This shaft takes the wrist-bending drive forward through a robot's wrist, while a second shaft turns inside it. Distances run back from the wrist centre, along the axis.

- Mitre gear: bore 35, hub from 44 to 67.
- Spur wheel: bore 35, from 377 to 393. Each gear has a low key 10 x 6 x 16.
- Two ball bearings 35 x 47 x 7 carry the shaft, at 77 to 84 and 398 to 405. Spacer rings, 39 across, fill the gaps between gears and bearings, at 67 to 77 and 393 to 398; they keep the gears from sliding back.
- The inner shaft is 22 across. Its bearings sit in yours: 15 x 28 x 7 at 40 to 47, and 20 x 27 x 4 at 401 to 405.
- Between the gears you pass through a turning bore of 42.

The motor's peak gives 52 Nm either way, at up to 2,700 rpm, in oil. The mitre gear must not creep forward. Make it for 2,000 robots a year, one in each.

With 22 inside and 42 outside, the wall has little choice. I make the middle 40 across with a 24 bore, which leaves 1 mm of running gap on both sides. That suits drawn 42CrMo4 tube: only the ends are turned and keyed.

Both ends step down to 35.012, a light press for the bearings and gears. The 40 mm middle gives the shoulders: the front bearing stops at 84, the spur wheel at 377. A circlip groove, 33 across and 1.6 wide, ends at 44 and holds the mitre gear.

The bore opens to 28 at the front and 27 at the rear for the inner bearings, each as deep as its bearing is wide.

The keyways are the thin spot. At 3.7 deep they leave 1.8 mm of wall. With 52 Nm the shear flow is about 38 N/mm, so the stress there is some 21 MPa, which this steel carries easily. The key's side in the hub sees 2,970 N on 37 mm², or 81 MPa.

The part in CadQuery (millimetres):

```python
"""Hollow shaft."""

import cadquery as cq


def steps(start, *lands, edge=0.5, bore=False):
    """A stepped shaft or bore from lands (diameter, end); every edge that looks toward an end has a lead-in."""
    way, points = -1 if bore else 1, []
    radii = [way * d / 2 for d, _ in lands]
    for k, (d, end) in enumerate(lands):
        a, b = (max(0, min(edge, d, (radii[k] - max(others, default=-999)) / 2)) for others in (radii[:k], radii[k + 1:]))
        points += [(d / 2 - way * a, start), (d / 2, start + a)] if a > 0.2 else [(d / 2, start)]
        points += [(d / 2, end - b), (d / 2 - way * b, end)] if b > 0.2 else [(d / 2, end)]
        start = end
    return points


def bored(start, *lands, edge=0.5):
    return steps(start, *lands, edge=edge, bore=True)


# DIN 6885 B, the depth of its shaft keyway, and that keyway's corner radius
LARGE_KEY = {"w": 10, "length": 16, "shaft": 3.7, "corner": 3}
SEAT_35 = 35.012
LARGE_BEVEL_BORE = 35
# (radius, z) with z rising
HOLLOW_SHAFT_OUTSIDE = steps(40, (35, 42.4), (33, 44), (SEAT_35, 84), (40, 377), (SEAT_35, 405))
HOLLOW_SHAFT_INSIDE = bored(40, (28, 47), (24, 401), (27, 405))
HOLLOW_SHAFT_KEYS = (59, 385)


def turn(outside, inside):
    """Revolves a turned piece about z."""
    return (
        cq.Workplane("XZ")
        .polyline([*outside, *inside[::-1]])
        .close()
        .revolve(360, (0, 0), (0, 1))
    )


def shaft_keyway(key, d, z):
    return (
        cq.Workplane("YZ", origin=(d / 2 - key["shaft"], 0, z))
        .rect(key["w"], key["length"] + 2 * key["corner"])
        .extrude(d)
        .edges("|X")
        .fillet(key["corner"])
    )


shaft = turn(HOLLOW_SHAFT_OUTSIDE, HOLLOW_SHAFT_INSIDE)
for z in HOLLOW_SHAFT_KEYS:
    shaft = shaft.cut(shaft_keyway(LARGE_KEY, LARGE_BEVEL_BORE, z))

result = shaft
```
